Operators lift the tube rack out of our extraction instrument and stand it on the bench to load it. It needs four legs, and this is one.

Measure everything down from the rack's underside. The rack is 6 mm plate, with a 3.4 mm hole over each leg, countersunk from above for M3. Tip holders hang from the rack to 98 mm and must not touch the bench. Back in the instrument a tray floor lies at 100.2 mm, and the leg must not touch that either. Tubes on both sides leave a free circle of 9.6 mm diameter around the leg's axis.

The loaded rack weighs about 0.3 kg; assume one corner lands first and takes all 3 N. Salty reagent drips on the legs, and they are rinsed. We need 1,600 a year.

The length is the only tight size. It must exceed 98 mm to keep the tip holders off the bench and stay under 100.2 mm to clear the tray. I take 99.5 mm, which leaves 1.5 mm under the holders and 0.7 mm over the tray.

Strength decides nothing at 3 N. A diameter of 6 mm leaves 1.8 mm all round to the neighbouring tubes, and enough wall round an M3 thread.

The leg is turned from bright 303 stainless bar, which cuts easily and resists the drips as long as they are rinsed off; it is passivated afterwards. The top is faced flat, so that it stands square against the rack, and tapped M3, 8 mm deep. An M3 x 12 countersunk screw reaches 6 mm into it through the plate. The foot has a 0.5 mm chamfer, so no sharp edge meets the bench.

CAD program (build123d, mm):

```python
"""Tube rack leg. Hangs from z = 0, and ends below the tips' holders."""

from build123d import *

RACK_LEG = (6, 99.5)
LEG_THREAD = 3, 8
PITCH = {3: 0.5, 4: 0.7, 5: 0.8, 6: 1, 8: 1.25}
DOWN = (0, 0, -1)
STAND = (Align.CENTER, Align.CENTER, Align.MIN)


def toward(point, way, side=None):
    """A place whose z points along way."""
    return Plane(point, x_dir=side, z_dir=way).location


def bore(points, way, d, depth):
    with Locations(*[toward(p, way) for p in points]):
        Cylinder(d / 2, depth, align=STAND, mode=Mode.SUBTRACT)


def tap(points, way, size, depth):
    """A blind thread, drilled three pitches deeper."""
    bore(points, way, size, depth)
    bore(points, way, size - PITCH[size], depth + 3 * PITCH[size])


def turned(*outline):
    """Revolves an outline of (diameter, z) about z."""
    with BuildSketch(Plane.XZ) as section:
        Polygon(*[(d / 2, z) for d, z in outline], align=None)
    revolve(section.sketch, Axis.Z)


d, long = RACK_LEG
with BuildPart() as leg:
    turned((0, -long), (d - 1, -long), (d, 0.5 - long), (d, 0), (0, 0))
    tap([(0, 0, 0)], DOWN, *LEG_THREAD)

result = leg.part
```
